The last gear in the track drive of a window-cleaning robot sits on the track's axle, just above the robot's floor.

- It is driven by a 12-tooth spur pinion: module 0.6, pressure angle 20 degrees, profile shift +0.3. The centres are 12 mm apart in moulded seats, can't be adjusted, and scatter by about 0.16 mm. The pinion gives half of a 0.18 mm backlash.
- The axle's end is 3.96 mm across with a flat 1.5 mm from its centre. The flat is 6 mm long and runs out to the end.
- The housing leaves a radius of 10.4 mm round the axle. A post in its cover, 0.3 mm beyond the axle's end, keeps the gear on. The larger wheel on the pinion turns 0.5 mm beyond that end.
- Torque: 0.3 N m continuous, 0.8 N m peak, in both directions, at 34 rpm, greased.
- Quantity: 100,000 a year.

The centre distance sets the teeth: 2 x 12 / 0.6 = 40 in all, so 28 here, with a shift of -0.3 to balance the pinion's. The tips reach a radius of 8.8 mm, inside the housing's 10.4.

So small a gear is heavily loaded. At 0.8 N m the teeth carry 0.8 / 0.0084 = 95 N, about 90 MPa at the root over a 6 mm face. The flat is worse: only 1.3 mm of its width bears, with a mean pressure of about 130 MPa. Acetal or nylon would yield there, so the gear is steel.

Sintering presses teeth and flatted bore together, with no cutting. It suits a plain gear of one thickness, so there is no hub. The bore is 0.08 mm over the axle and has a lead-in at both ends, so the gear slides on either way round. The teeth are thinned by 0.09 mm, this gear's half of the backlash.

The model, in FreeCAD:

```python
"""Output gear. z runs along the axle toward the gear's end, from the middle of the track's width."""

from math import acos, cos, degrees, pi, radians, sin, tan

import FreeCAD as App
import Part
from FreeCAD import Vector

LEAD_IN = 0.3
JOURNAL_D = 3.96
JOURNAL_FLAT = 1.5
MODULE, PRESSURE_ANGLE, SHIFT, BACKLASH = 0.6, 20, 0.3, 0.18
OUTPUT_TEETH = 28
OUTPUT_Z = (15.5, 21.5)


def polar(r, angle):
    return Vector(r * cos(radians(angle)), r * sin(radians(angle)), 0)


def flatted(body, d, z0, flat0, z1, flat1):
    """A round body with a flat toward +y, which may lean from flat0 at z0 to flat1 at z1."""
    corners = [(-d, z0), (flat0, z0), (flat1, z1), (-d, z1), (-d, z0)]
    outline = Part.makePolygon([Vector(-d, y, z) for y, z in corners])
    keep = Part.Face(outline).extrude(Vector(2 * d, 0, 0))
    # The seam goes to +y, where the flat takes it away
    return body.rotated(Vector(0, 0, 0), Vector(0, 0, 1), 90).common(keep)


def flatted_bore(part, d, flat, z0, z1, lead=LEAD_IN):
    """A straight bore with a flat, and a lead-in so long at each end."""
    bore = Part.makeCylinder(d / 2, z1 - z0, Vector(0, 0, z0))
    part = part.cut(flatted(bore, d, z0, flat, z1, flat))

    depth = lead + 0.1
    narrowing = depth * LEAD_IN / lead
    r, mouth_flat = d / 2 + LEAD_IN, flat + LEAD_IN
    cone = Part.makeCone(r, r - narrowing, depth, Vector(0, 0, z0))
    mouth = flatted(cone, 2 * r, z0, mouth_flat, z0 + depth, mouth_flat - narrowing)
    part = part.cut(mouth)
    return part.cut(mouth.mirror(Vector(0, 0, (z0 + z1) / 2), Vector(0, 0, 1)))


def gear_outline(teeth, shift=0):
    """Involute teeth, one of them on +x."""
    pressure, pitch_r = radians(PRESSURE_ANGLE), MODULE * teeth / 2
    base, tip, root = pitch_r * cos(pressure), pitch_r + MODULE * (1 + shift), pitch_r - MODULE * (1.25 - shift)
    half = (MODULE * (pi / 2 + 2 * shift * tan(pressure)) - BACKLASH / 2) / (2 * pitch_r) + tan(pressure) - pressure

    def flank(r, middle, side):
        roll = acos(min(base / r, 1))
        return polar(r, middle + side * degrees(half - tan(roll) + roll))

    involute = (base, base + 0.4 * (tip - base), tip)
    curves = []
    for middle in (k * 360 / teeth for k in range(teeth)):
        curves += [
            Part.LineSegment(flank(root, middle, -1), flank(base, middle, -1)),
            Part.Arc(*[flank(r, middle, -1) for r in involute]),
            Part.LineSegment(flank(tip, middle, -1), flank(tip, middle, 1)),
            Part.Arc(*[flank(r, middle, 1) for r in reversed(involute)]),
            Part.LineSegment(flank(base, middle, 1), flank(root, middle, 1)),
            Part.Arc(flank(root, middle, 1), polar(root - 0.05, middle + 180 / teeth), flank(root, middle + 360 / teeth, -1)),
        ]
    return Part.Face(Part.Wire([curve.toShape() for curve in curves]))


z0, z1 = OUTPUT_Z
outline = gear_outline(OUTPUT_TEETH, -SHIFT).translated(Vector(0, 0, z0))
gear = outline.extrude(Vector(0, 0, z1 - z0))
gear = flatted_bore(gear, JOURNAL_D + 0.08, JOURNAL_FLAT + 0.04, z0, z1)

result = gear
Part.show(result)
```
